Two aluminium clamp brackets hang a small outboard motor on a boat's stern. An M8 bolt ties them together at the bottom, and your part keeps them apart there, so that tightening the bolt doesn't pull them in on the parts that swing between them.

The brackets' inner faces are 96 mm apart. Each has an 8.2 mm bolt hole with a flat land round it, 15 mm across. The bolt is tightened to about 8 kN. The bracket metal yields at 185 MPa.

The place is wet with salt water and can't be reached for painting later. We need 5,000 a year.

This is a strut in pure compression, so a plain length of tube does the job. I saw it from 316 stainless tube, which stands salt water bare, and tumble it to take off the burrs.

The length is 96 mm, the gap itself. The tube is 12.7 mm outside and 9.5 mm inside. Its section is 55.8 mm², so 8 kN gives 143 MPa. The same pressure acts on the bracket faces, below their 185 MPa.

The bore leaves 0.75 mm round the bolt. Even pushed fully to one side, the tube's edge is 7.2 mm from the hole's centre and stays on the 7.5 mm radius of the land. No machining is needed beyond two square cuts.

The part in CadQuery (millimetres):

```python
"""Spacer."""

import cadquery as cq

BRACKET_IN = 48


def sleeve(bore, outside, length):
    return cq.Workplane("XY").circle(outside / 2).circle(bore / 2).extrude(length)


SPACER = (9.5, 12.7, 2 * BRACKET_IN)

result = sleeve(*SPACER)
```
